The hollow foot of a robot arm is open underneath and has to be closed against dust and splashes, 1,500 times a year. Its recess is 120.6 mm across and 5 mm deep, measured from the machine frame that it stands on; in the recess's floor are eight M3 threads on a 113 mm circle, the first at 22.5°, and inside them an O-ring of 104 × 1.5 mm in a rebate 1.2 mm deep. The M3 heads are 3 mm high and mustn't touch the frame. Nothing loads the part but the O-ring's push.

The 5 mm recess less a 3 mm screw head leaves 2 mm. A flat disc of 1.5 mm sheet fits, with 0.5 mm between heads and frame.

It is 120 mm across, 0.3 mm clear all round, so it drops in by hand. Eight 3.4 mm holes match the threads and leave 1.8 mm of metal to the edge. The screws are 43 mm apart, close enough for a flat sheet to keep the soft cord squeezed between them.

Aluminium 5052 needs no paint indoors. The outline and holes are laser-cut in one go, with no tool to pay for, and tumbling takes off the burr that could cut the O-ring.

The model, in FreeCAD:

```python
"""Base cover. Closes the foot. z = 0 is its lower face, which the screw heads bear on, 3.5 mm above the machine frame"""

import FreeCAD as App
import Part
from FreeCAD import Vector
import math

CLEAR = {2: 2.2, 2.5: 2.9, 3: 3.4, 4: 4.5, 5: 5.5, 8: 9}
COVER_D = 120
COVER_T = 1.5
COVER_PCD = 113
COVER_SCREWS = 8


def ring_of(count, pcd, z, start=0):
    """Places on a bolt circle."""
    angles = [math.radians(start + 360 / count * k) for k in range(count)]
    return [Vector(pcd / 2 * math.cos(a), pcd / 2 * math.sin(a), z) for a in angles]


def cover_screw_places(z):
    return ring_of(COVER_SCREWS, COVER_PCD, z, 22.5)


cover = Part.makeCylinder(COVER_D / 2, COVER_T)
holes = [Part.makeCylinder(CLEAR[3] / 2, COVER_T + 2, p) for p in cover_screw_places(-1)]
cover = cover.cut(holes)

result = cover
Part.show(result)
```
